A welding torch with its wire feeder, together about 30 kg, slides on a ground rod of 20 mm, and a bracket at each end carries this rod; 50 brackets are needed a year. The rod's axis lies 35 mm above the top plate of a steel column and 22 mm in front of its edge, because the torch hangs down before the column. The slider on the rod is 110 mm long and travels 60 mm each way, and the brackets' inner faces, 230 mm apart, are its end stops. At the end of travel one bracket takes most of the weight. The rod must not turn or creep, and must come out for service.

With 300 N acting 22 mm ahead of the column's edge, the bending is only 6.6 N m. The bracket's size therefore follows from its bore, its clamping thread and its weld.

It is cut by laser from 15 mm S235. The bore is reamed to 20 and has 10 mm of steel in front of it. It stays at 19.5 until both brackets are welded on, and is then reamed through the two in line, because the ground rod has only a few hundredths of play and the welds pull the brackets further than that. An M6 thread comes down from the top through 12 mm of metal, and its set screw holds the rod and releases it for service.

The foot runs 80 mm back from the rod's axis, so 58 mm of it lie on the column's top plate and can be welded along both faces. The upper edge slopes down toward the rear, where the load has gone. At the column's edge the bracket is still 55 mm high, and the stress there stays near 1 MPa.

CAD program (FreeCAD, mm):

```python
"""Rod lug. The origin is on the rod's axis, in one face of the plate; x runs to the rear, y up and z along the rod.
The column's top plate lies at y = -35 and its front edge at x = 22."""

import FreeCAD as App
import Part
from FreeCAD import Vector

COLUMN_TOP = 1595
GUIDE_ROD_Z = 1630
GUIDE_ROD_D = 20
ROD_LUG_T = 15
BACK = Vector(0, 1, 0)  # the machine's rear; in this sketch it points up

foot = COLUMN_TOP - GUIDE_ROD_Z
points = [(-20, foot), (80, foot), (80, foot + 15), (20, 22), (-20, 22)]
outline = Part.makePolygon([Vector(x, y, 0) for x, y in points + points[:1]])
lug = Part.Face(outline).extrude(Vector(0, 0, ROD_LUG_T))
lug = lug.cut(Part.makeCylinder(GUIDE_ROD_D / 2, ROD_LUG_T))
lug = lug.cut(Part.makeCylinder(6 / 2, 22, Vector(0, 0, ROD_LUG_T / 2), BACK))

result = lug
Part.show(result)
```
